Inside a toy's battery compartment, neighbouring terminals have to be joined in three places. One flat contact should serve all three: 600,000 a year.

Measure along the line between the two terminals. At 0 a coil spring of 5.4 mm outside diameter is soldered on and pushes with 4.9 N. At 14.6 mm a cell's plus cap, 5.1 mm across, or the end of another such spring presses on bare metal. The plastic beneath has two round studs, 2 mm across, at 0 and 7.3 mm.

In the tightest place the contact lies in a round-ended channel, 23.4 mm long and 8.8 mm wide, only 0.45 mm deep. Over the stud at 7.3 mm a round recess, 3.8 mm across and 1 mm deep from the channel's mouth, makes room for a stud head 3 mm across and 0.5 mm high. It carries 0.9 A. Expect damp air and, now and then, a leaking cell.

Three places share this piece, so it has to be flat, cheap and free of left and right. It is a round-ended strip, 22.6 mm long and 8 mm wide, stamped in one hit, which leaves 0.4 mm all round in the channel.

Phosphor bronze takes solder, conducts well and doesn't rust. Damp air and a leaking cell would still tarnish it and spoil the pressed contact, so it is nickel-plated after stamping. At 0.25 mm thick it fits the 0.45 mm channel, and 14.6 mm of it has about 1 milliohm, so 0.9 A loses about 1 mV. The plastic behind it takes the spring's 4.9 N, so the strip needs no stiffness of its own.

Two 2.1 mm holes drop over the studs, which can then be staked over. Two of them stop the strip from turning. One lies inside the spring's coil and the other midway, so the end at 14.6 mm stays plain for the cell or the second spring.

The model, in build123d:

```python
"""Bridge contact."""

from build123d import *

CELL_PITCH = 14.6
CONTACT_T = 0.25
CONTACT_W = 8
CONTACT_HOLE = 2.1
BRIDGE_STUDS = (0, CELL_PITCH / 2)
length = CELL_PITCH + CONTACT_W
width = CONTACT_W
holes = BRIDGE_STUDS

with BuildPart() as plate:
    with BuildSketch():
        SlotCenterPoint(((length - width) / 2, 0), (0, 0), width)
        with Locations(*[(x, 0) for x in holes]):
            Circle(CONTACT_HOLE / 2, mode=Mode.SUBTRACT)
    extrude(amount=CONTACT_T)

result = plate.part
```
